A rod pulls the tail of a robot's forearm to lift it. Two clamp halves grip the forearm's tube and straddle the rod's head; this is the outer half. Measure from the elbow axis, x toward the wrist, y up, z outward from the arm's mid-plane, in mm. Outward is to the left here, as you look toward the wrist, so these axes are left-handed.

- Carbon tube: Ø110, axis at y 135, ending at x -235. It is bonded in over 80 mm. A Ø5 pin stands 4 mm out of its crown at x -195.
- The other half meets this one at z 0. It has M6 threads at x -215 and -175, y 73 and 197, for M6 × 35 screws.
- Rod pin axis at (-300, -78). A Ø60 disc on the pin's end must be centred here, between z 52 and 61.
- The rod's head turns about that axis, with its face at z 50.
- Load: up to 11 kN at the pin, in any direction across it.
- Free outward to z 70. 100 a year.

The pin sits 143 mm below the socket's lower edge, so this half is a socket with a leg. Both are milled from one block of 6061-T6: the socket on end, the leg from both sides.

The leg runs from z 52 to 63, which leaves 2 mm to the turning head. Near the socket the leg narrows to 80 mm. The pin lies 146 mm from there, so 11 kN across the leg bends it with 11,000 × 0.146 = 1,610 Nm. An 11 × 80 section takes that at about 140 MPa, against a yield of about 276. Round the Ø60 bore the leg has radius 47, so 17 mm of metal remains.

The socket is bored Ø110.3 for a 0.15 mm glue gap, and a 14 mm wall closes it behind the tube. A blind Ø5 hole takes the tube's pin and so places the part. The screw heads are sunk to bear 22 mm above the joint, which leaves 13 mm of each M6 in the other half.

CAD program (OpenSCAD, mm):

```openscad
// Tail cap.

$fn = 192;

FOREARM = 1270;
FOREARM_POSE = -3.5;
FOREARM_RISE = 135;  // the tube passes above the elbow axis
CRANK = 310;
CRANK_POSE = 185;
LEAD = 0.5;  // lead-in chamfer of seats and spigots
GLUE = 0.3;  // on the diameter of a bonded socket
SMALL_DOWEL = 5;
CLEAR_6 = 6.6;
SINK_6 = 11;
FORE_TUBE = 110;
SOCKET = 80;
SMALL_FLAT = 70;
SMALL_SIDE = 63;
SMALL_FACET = 28;
SMALL_SCREW = 62;
CLAMP_GRIP = 22;
TAIL_X = -235;
TAIL_WALL = 14;
TAIL_R = 47;
PIN_DEPTH = 4;
HEAD_W = 60;
DRIVE_ROD_Z = -20;
PIN_CAP = 60;
eps = 0.01;

function polar(r, angle, about = [0, 0]) = about + r * [cos(angle), sin(angle)];

TUBE_POSE = FOREARM_POSE - asin(FOREARM_RISE / FOREARM);
TAIL_PIN = polar(CRANK, CRANK_POSE - TUBE_POSE);
CRANK_Z = DRIVE_ROD_Z - HEAD_W / 2 - 2;

function heading(a, b) =
    atan2(b.y - a.y, b.x - a.x) + asin((a[2] - b[2]) / norm([b.x - a.x, b.y - a.y]));

function positive(angle) = (angle % 360 + 360) % 360;

// Points of the arc on circle c, from one heading to the next.
function bend(c, from, to) =
    let (
        turn = c[2] > 0 ? positive(to - from) : -positive(from - to),
        steps = max(1, ceil(abs(turn) * $fn / 360))
    )
    c[2] == 0
        ? [[c.x, c.y]]
        : [for (i = [0:steps]) polar(c[2], from + turn * i / steps - 90, [c.x, c.y])];

// Straights and arcs anticlockwise round circles [x, y, r]; a negative radius is hollow, 0 a corner.
module belt(circles) {
    n = len(circles);
    polygon([
        for (i = [0:n - 1])
            let (before = circles[(i + n - 1) % n], c = circles[i], after = circles[(i + 1) % n])
            each bend(c, heading(before, c), heading(c, after))
    ]);
}

// A bore down from z0 to z1, with a lead-in at its mouth.
module seat(d, z0, z1) {
    translate([0, 0, z1 - eps])
        cylinder(d = d, h = z0 - z1 + 2 * eps);
    translate([0, 0, z0 - LEAD])
        cylinder(r1 = d / 2, r2 = d / 2 + LEAD + eps, h = LEAD + eps);
}

// A clearance hole from z0 to z1, counterbored so that the screw's head bears at head.
module sunk(clear, sink, z0, head, z1) {
    translate([0, 0, head])
        cylinder(d = sink, h = z0 - head + eps);
    translate([0, 0, z1 - eps])
        cylinder(d = clear, h = head - z1 + 2 * eps);
}

// Half a socket for the forearm's tube, closed by a wall; its lower side is raised to meet the leg.
module small_socket() {
    translate([TAIL_X - TAIL_WALL, FOREARM_RISE, 0])
        rotate([90, 0, 90])
            linear_extrude(SOCKET + TAIL_WALL)
                polygon([
                    [SMALL_FLAT, 0],
                    [SMALL_FLAT, SMALL_FACET],
                    [SMALL_FACET, SMALL_SIDE],
                    [-SMALL_FLAT, SMALL_SIDE],
                    [-SMALL_FLAT, 0]
                ]);
}

module tube_bore() {
    translate([TAIL_X, FOREARM_RISE, 0])
        rotate([90, 0, 90])
            cylinder(d = FORE_TUBE + GLUE, h = SOCKET + eps);
}

TAIL_PIN_X = TAIL_X + SOCKET / 2;

// A blind hole for the tube's pin, in the crown of a socket.
module pin_hole() {
    z0 = FORE_TUBE / 2 - 1;
    translate([TAIL_PIN_X, FOREARM_RISE, z0])
        cylinder(d = SMALL_DOWEL, h = (FORE_TUBE + GLUE) / 2 + PIN_DEPTH - z0);
}

TAIL_SPOTS = [
    for (y = [FOREARM_RISE - SMALL_SCREW, FOREARM_RISE + SMALL_SCREW])
        for (x = [TAIL_X + 20, TAIL_X + SOCKET - 20])
            [x, y]
];

// One leg of the fork that straddles the drive rod's head.
module leg(inner, outer) {
    low = FOREARM_RISE - SMALL_FLAT;
    front = TAIL_X + SOCKET;
    rear = TAIL_X - TAIL_WALL;
    translate([0, 0, inner])
        linear_extrude(outer - inner)
            belt([
                [front, low, 0],
                [front, low + 12, 0],
                [rear, low + 12, 0],
                [rear - 12, low + 4, -12],
                [TAIL_PIN.x, TAIL_PIN.y, TAIL_R]
            ]);
}

// The disc on the rod pin's end centres in its leg. Drawn with the brief's y up,
// then mirrored to its true hand: in the result y points down.
module tail_cap() {
    mirror([0, 1, 0])
        difference() {
            union() {
                leg(-CRANK_Z, SMALL_SIDE);
                small_socket();
            }
            tube_bore();
            pin_hole();
            translate(TAIL_PIN)
                seat(PIN_CAP, SMALL_SIDE, -CRANK_Z);
            for (spot = TAIL_SPOTS)
                translate(spot)
                    sunk(CLEAR_6, SINK_6, SMALL_SIDE, CLAMP_GRIP, 0);
        }
}

tail_cap();
```
